When a gear shaving cutter is clamped for regrinding, this washer passes the force of an M30 nut, 46 mm across flats and 25.6 mm high, to the cutter's front face. From the arbor flange on which the cutter rests, a seat of 63.49 mm diameter runs forward for 44 mm, followed by a 30 mm threaded end up to 102 mm; cutters are 22 to 40 mm wide, so the seat stands out of them by 22 to 4 mm. The smallest cutter is 150 mm in diameter with module 7 teeth, whose gaps must stay open to the grinding wheel; grinding puts up to 300 N on a cutter's rim at 112.5 mm radius, the washer comes off at every cutter change, and 20 are needed a year.

The seat stands out of every cutter, so the washer has to reach over it before it can press. A recess of 63.55 mm, 26 mm deep, takes the 22 mm that stand out of the narrowest cutter. With the widest one 4 mm still enter, and the washer stays centred.

It is turned from 42CrMo4, with clamping face and recess cut in one chucking. The face is then square to the recess. A nut that presses on one side could still tip the cutter, so the back is faced parallel to the clamping face within 0.01 mm, and the nut's face is turned square to its thread. Its 116 mm diameter lies inside the smallest cutter's root circle, 150 − 2 x 2.25 x 7 = 118.5 mm.

Behind a 15 mm rim the outside narrows in a cone to 70 mm, still wider than the nut's 53 mm corners. A 17 mm thick web with a 31 mm hole carries the nut's force across the recess.

This makes the washer 43 mm long, which costs thread. At a 40 mm face only 102 − 40 − 43 = 19 mm are left for the 25.6 mm nut; it has full thread up to 33 mm.

The part in FreeCAD (millimetres):

```python
"""Arbor washer, drawn on a 22 mm wide cutter.

Z runs along the arbor from the work spindle's nose, and forward is -z:
the arbor flange's face lies at z = -81, the washer's clamping face at -103.
"""

import FreeCAD as App
import Part
from FreeCAD import Vector

PLAY = 0.05  # running fits
CUTTER_BORE, CUTTER_FACE, CUTTER_AT, ARBOR_NUT_AT = 63.5, 22, -81, -146

face = CUTTER_AT - CUTTER_FACE
seat = face - CUTTER_FACE - 4
rim = face - 15

washer = Part.makeCone(70 / 2, 116 / 2, rim - ARBOR_NUT_AT, Vector(0, 0, ARBOR_NUT_AT))
washer = washer.fuse(Part.makeCylinder(116 / 2, face - rim, Vector(0, 0, rim)))
washer = washer.cut(Part.makeCylinder(31 / 2, face - ARBOR_NUT_AT, Vector(0, 0, ARBOR_NUT_AT)))
washer = washer.cut(Part.makeCylinder((CUTTER_BORE + PLAY) / 2, face - seat, Vector(0, 0, seat)))

result = washer.removeSplitter()
Part.show(result)
```
